Please design the floor of a benchtop synthesizer, 50 a year. Datum: rear left corner at bench level; x forward, y right, z up. Outline x 3 to 560 and y 0 to 716, underside at z 10, front and side rims at z 59.

A cabinet covers x 0 to 191. Its side walls hang outside the floor's edges. M4 screws enter it from below at x 178.5, y 60, 260, 456, 656, and from behind at x 3, z 25, y 12.5 and 703.5. More M4 screws go up into a chamber wall at y 398.5, x 240, 370, 500, and into a partition at y 400.5, x 50, 130. The right chamber panel is screwed down on the rim at y 703.5, x 240, 370, 500.

A loose spill pan drops in from above at x 192.5 to 547, y 12.5 to 385, and must lie flat. Two drip trays lie on the floor as well: one in the cabinet, x 13.5 to 170.5, y 9.5 to 386.5, and one in the chamber, x 192.5 to 547, y 419 to 683. An M4 earth stud stands at x 102, y 660. Loaded mass is up to 66 kg, on rubber feet good for 9 kg each.

One bent sheet can be floor, tray rim and screw flange together, so I use 1.5 mm DC01, laser-cut, bent and powder-coated. At 50 a year that needs no tooling. Clinch nuts and studs are pressed in before the coat and masked, and a patch of the floor's upper face round the earth stud stays bare, as the coat would insulate the earth lug.

66 kg on feet of 9 kg asks for at least 7.3 if they share it evenly, so there are eight: three along each side and one in the middle of front and rear. Their studs are flush with the floor, because the pan lies on it.

Front and side walls rise 49 mm and stiffen the floor. The front and left lips are 12 mm wide, which leaves the pan 1 and 0.5 mm to drop past them. The right lip is 20 mm wide, as it takes clinch nuts for the chamber panel. The side walls start at x 191.5, just in front of the cabinet, whose own walls close the rear part. Their bends end short of the front lip so that the punch clears it. The corners are only butted, since the pan and, in the chamber, the drip tray hold any spill. A 23 mm rear flange carries the cabinet's two rear screws.

The model, in build123d:

```python
"""Base. Floor of the whole machine; its left front is the bottle tray."""

from build123d import *

X, Y, Z = Vector(1, 0, 0), Vector(0, 1, 0), Vector(0, 0, 1)
CLEAR = {2.5: 2.9, 3: 3.4, 4: 4.5, 5: 5.5, 6: 6.6}
CLINCH_HOLE = {3: 4.2, 4: 5.4}
DEPTH = 560
WIDTH = 716
FOOT_H = 10
SHEET = 1.5
ALU = 2
BEND = 2 * SHEET  # outside radius of a bend in the steel
FLOOR = FOOT_H + SHEET
CABINET, TRAY, RIM = 191, 386, 59  # front of the cabinet, right end of the tray, top of its rim
LIP, FLANGE, SEAM = 12, 20, 12.5  # rims and lips; screwed flanges and their screw line
FEET = [(x, y) for x in (30, 160, DEPTH - 30) for y in (30, WIDTH - 30)] + [(x, WIDTH / 2) for x in (30, DEPTH - 30)]
PARTITION_Y = 388
PARTITION_SCREWS = (50, 130)
BASE_BOND_AT = (102, 660)


def at(x, y, z, up=Z, along=None):
    """A place whose z axis points along up."""
    return Location(Plane((x, y, z), along or (Y if abs(up.X) > 0.5 else X), up))


def block(x0, x1, y0, y1, z0, z1, mode=Mode.ADD):
    with Locations((x0, y0, z0)):
        Box(x1 - x0, y1 - y0, z1 - z0, align=Align.MIN, mode=mode)


def holes(d, places, depth=ALU + 0.5):
    with Locations(*places):
        Hole(d / 2, depth)


def fold(start, end, out, up, flange=0, t=SHEET):
    """A square bend of inside radius t along the outside corner start to end, with its flange. The sheet runs out to the corner, then up."""
    start, end = Vector(start), Vector(end)
    with BuildSketch(Plane(start, out, out.cross(up))) as section:
        with Locations((-2 * t, 2 * t)):
            Circle(2 * t)
            Circle(t, mode=Mode.SUBTRACT)
            Rectangle(2 * t, 2 * t, align=(Align.MIN, Align.MAX), mode=Mode.INTERSECT)
        if flange:
            with Locations((-t, 2 * t)):
                Rectangle(t, flange - 2 * t, align=Align.MIN)
    extrude(section.sketch, (end - start).length, dir=(end - start).normalized())


ACROSS = (60, 260, WIDTH - 260, WIDTH - 60)
ALONG = (240, 370, 500)
SIDES = (SEAM, WIDTH - SEAM)
FOOT_STUDS = [at(x, y, FLOOR, -Z) for x, y in FEET]  # flush with the floor, on which the pan lies
CABINET_FOOT_SEAM = [at(CABINET - SEAM, y, FLOOR, -Z) for y in ACROSS]
CABINET_REAR_SEAM = [at(2 * SHEET, y, 25, -X) for y in SIDES]
HOOD_FOOT_SEAM = [at(x, TRAY + SEAM, FLOOR, -Z) for x in ALONG]
SIDE_FOOT_SEAM = [at(x, WIDTH - SEAM, RIM) for x in ALONG]
BASE_BOND = at(*BASE_BOND_AT, FOOT_H)
PARTITION_FOOT_SEAM = [at(x, PARTITION_Y + SEAM, FLOOR, -Z) for x in PARTITION_SCREWS]

start, front, rear, relief = CABINET + 0.5, DEPTH - BEND, 2 * SHEET, DEPTH - LIP - 0.5
with BuildPart() as base:
    block(rear + BEND, front, BEND, WIDTH - BEND, FOOT_H, FLOOR)
    fold((rear, 6, FOOT_H), (rear, WIDTH - 6, FOOT_H), -X, Z, 23)
    fold((DEPTH, BEND, FOOT_H), (DEPTH, WIDTH - BEND, FOOT_H), X, Z, RIM - FOOT_H - BEND)
    fold((DEPTH, BEND, RIM), (DEPTH, WIDTH - BEND, RIM), Z, -X, LIP)
    block(DEPTH - SHEET, DEPTH, 0, WIDTH, FOOT_H + BEND + 1, RIM - BEND - 1)  # the corners are butted; the pan and the chamber's drip tray hold a spill
    for y, inner, out, rim in ((0, 0, -Y, LIP), (WIDTH, WIDTH - SHEET, Y, FLANGE)):
        fold((start, y, FOOT_H), (relief, y, FOOT_H), out, Z, RIM - FOOT_H - BEND)  # ends short of the front lip, which the punch must clear
        fold((start, y, RIM), (relief, y, RIM), Z, -out, rim)
        block(relief, DEPTH - SHEET - 0.3, inner, inner + SHEET, FOOT_H + BEND + 1, RIM - BEND - 1)
    holes(CLEAR[4], CABINET_FOOT_SEAM + HOOD_FOOT_SEAM + PARTITION_FOOT_SEAM)
    holes(CLINCH_HOLE[4], CABINET_REAR_SEAM + SIDE_FOOT_SEAM)
    holes(4, FOOT_STUDS + [BASE_BOND])

result = base.part
```
